This part ties a vacuum breaker's moving stem to its drive yoke, with a contact spring between them. The yoke may slide 3.5 mm toward the stem after the contacts touch.

Heights are from the stem's top face.
- Stem: M10 thread, 20 mm deep.
- On it lie an 8 mm copper flexible (10.5 mm hole) and a conical washer (10.2 mm hole, 3 mm thick when flat), which must stay pressed flat. The joint carries 630 A.
- Spring: 22 mm inside, 47 mm free, 200 N/mm. It stands on the washer and must press 1,000 N when the breaker is open.
- Yoke: a 5 mm floor with a 13 mm hole, then a 19 mm bore. A rod end sits in it, 13.7 mm above the yoke's underside.

Access is from above only. 1,800 a year.

Two jobs meet here: clamping the joint and setting the spring. A shoulder bolt separates them. It is turned from 42CrMo4 and blackened.

The M10 end reaches 16 mm into the stem. At 11 mm the shank steps up to 12.9 mm, and this shoulder presses the washer flat. Tightened to 35 N m, it clamps with about 17 kN.

For 1,000 N the spring must be 5 mm short, thus 42 mm long. With the yoke's 5 mm floor, the head's underside lands at 11 + 42 + 5 = 58 mm. The fitter has nothing to adjust.

The shank slides in the yoke's 13 mm hole. The head is 18 mm across and only 4.5 mm high: after 3.5 mm of slide it still clears the rod by 0.7 mm. An 8 mm hexagon socket, 6 mm deep, takes the key from above.

CAD program (build123d, mm):

```python
"""Spring bolt, upright along z; the stem's top face, the brief's datum, is on z = 137."""

from functools import cache
from build123d import *

POINT = 0.3  # length of a drill's point, in diameters
BAR_T = 8
STEM_TOP = 137
YOKE_Z = 190
BOLT_SOCKET = (8, 6)


def hexagon(across_flats, angle=0, r=0):
    with BuildSketch() as sketch:
        RegularPolygon(across_flats / 2, 6, major_radius=False, rotation=angle)
        if r:
            fillet(sketch.vertices(), r)
    return sketch.sketch


def outline(points):
    """A polygon; a third number rounds that corner."""
    corners = [p[:2] for p in points]
    if sum(a[0] * b[1] - a[1] * b[0] for a, b in zip(corners, corners[1:] + corners[:1])) < 0:
        corners.reverse()
    with BuildSketch() as sketch:
        Polygon(*corners, align=None)
        for u, v, r in (p for p in points if len(p) == 3):
            fillet(sketch.vertices().sort_by_distance((u, v, 0))[0], r)
    return sketch.sketch


def pad(sketch, start, end, axis="z", mode=Mode.ADD):
    """Extrudes along an axis; the sketch's u and v are the two other axes, in alphabetical order."""
    low, high = sorted((start, end))
    plane = {"x": Plane.YZ.offset(low), "y": Plane.XZ.offset(-high), "z": Plane.XY.offset(low)}[axis]
    extrude((plane * sketch).faces(), high - low, dir=plane.z_dir, mode=mode)


def cut(sketch, start, end, axis="z"):
    pad(sketch, start, end, axis, Mode.SUBTRACT)


def turn(points, at=Location(), mode=Mode.ADD):
    """Revolves a half section of (diameter, z) or (diameter, z, corner radius) about z."""
    section = Plane.XZ * outline([(d / 2, *rest) for d, *rest in points])
    revolve((at * section).faces(), Axis.Z.located(at), mode=mode)


def shaft(start, *steps, lead=0.5):
    """Revolves a stepped shaft from z = start through steps of (diameter, end), with both ends chamfered."""
    points, z = [], start
    for d, end in steps:
        points += [(d, z), (d, end)]
        z = end
    first, last = steps[0][0], steps[-1][0]
    turn([(0, start), (first - 2 * lead, start), (first, start + lead), *points[1:-1], (last, z - lead), (last - 2 * lead, z), (0, z)])


SEAT_Z = STEM_TOP + BAR_T
SPRING_Z = SEAT_Z + 3


@cache
def make_spring_bolt():
    with BuildPart() as piece:
        shaft(STEM_TOP - 16, (10, SPRING_Z), (12.9, YOKE_Z + 5), (18, YOKE_Z + 9.5), lead=1)
        across, floor = BOLT_SOCKET[0], YOKE_Z + 9.5 - BOLT_SOCKET[1]  # for a key at 35 N m
        cut(hexagon(across), floor, YOKE_Z + 9.5)
        turn([(0, floor), (across - 0.2, floor), (across - 0.2, floor - 1), (0, floor - 1 - POINT * (across - 0.2))], mode=Mode.SUBTRACT)
    return piece.part


result = make_spring_bolt()
```
